A control box's door, of 1.5 mm stainless sheet, is stopped at 90 degrees by a slotted stay. The stay swings on a vertical M6 shoulder screw that this piece fixes to the door. From the door's inner face, the screw's axis is 23.5 mm away; the shoulder bears on the piece from below and a nut closes it from above. A 50 N push on the open door's free edge pulls about 280 N on the screw, mostly straight away from the door. Nothing may show or leak on the outside of the door. Quantity: 300 a year.

A hole through the door would need sealing, so the piece is welded to the inner face. That calls for the door's own kind of steel: 304, 3 mm thick, laser-cut and folded once. The heat of a weld goes through 1.5 mm sheet, and would leave tint and a slight dent on the outside. So the piece is held by short TIG stitches, one up each side from the bend, where the pull arrives, and one on the top edge, with a copper bar clamped against the door's outer face. Any tint left there is brushed off to match the sheet.

The horizontal leg carries the screw in a 6.6 mm hole, 23.5 mm from the door, with 11 mm of metal beyond the axis. Most of the pull runs along this leg and stretches it. The upright leg, 30 mm high and 50 mm wide, spreads the pull over the thin door sheet and gives length for the weld. It turns upward, away from the stay, so the stay swings freely below. The nut's corners reach 5.8 mm from the axis and the bend starts 17.5 mm from it, so the nut sits flat and a spanner gets round it.

The part in FreeCAD (millimetres):

```python
"""Stay lug. Welded inside the door; its origin is the stay's pin."""

import math
import FreeCAD as App
import Part
from FreeCAD import Vector

BOX_D = 170
BOX_T = 1.5
DOOR_STAY_Z = 150
X = Vector(1, 0, 0)
Z = Vector(0, 0, 1)
CLEAR = {3: 3.4, 4: 4.5, 5: 5.5, 6: 6.6, 8: 9, 12: 13.5}


def bent(x, y0, y1, height, t):
    """The section of a strip t thick that is bent up at y1, with an inner radius of t."""
    yc, zc = y1 - 2 * t, 2 * t
    s = math.sqrt(0.5)
    a = Vector(x, y0, 0)
    b = Vector(x, yc, 0)
    c = Vector(x, y1, zc)
    d = Vector(x, y1, height)
    e = Vector(x, y1 - t, height)
    f = Vector(x, y1 - t, zc)
    g = Vector(x, yc, t)
    h = Vector(x, y0, t)
    outer = Vector(x, yc + 2 * t * s, zc - 2 * t * s)
    inner = Vector(x, yc + t * s, zc - t * s)
    edges = [
        Part.LineSegment(a, b).toShape(),
        Part.Arc(b, outer, c).toShape(),
        Part.LineSegment(c, d).toShape(),
        Part.LineSegment(d, e).toShape(),
        Part.LineSegment(e, f).toShape(),
        Part.Arc(f, inner, g).toShape(),
        Part.LineSegment(g, h).toShape(),
        Part.LineSegment(h, a).toShape(),
    ]
    return Part.Face(Part.Wire(edges))


KEEPER_T = 3
GASKET_T = 3.5
DOOR_Z = BOX_D + GASKET_T + BOX_T

face = DOOR_Z - BOX_T - DOOR_STAY_Z
lug = bent(-25, -11, face, 30, KEEPER_T).extrude(X * 50)
lug = lug.cut(Part.makeCylinder(CLEAR[6] / 2, KEEPER_T, Vector(0, 0, 0), Z))

result = lug
Part.show(result)
```
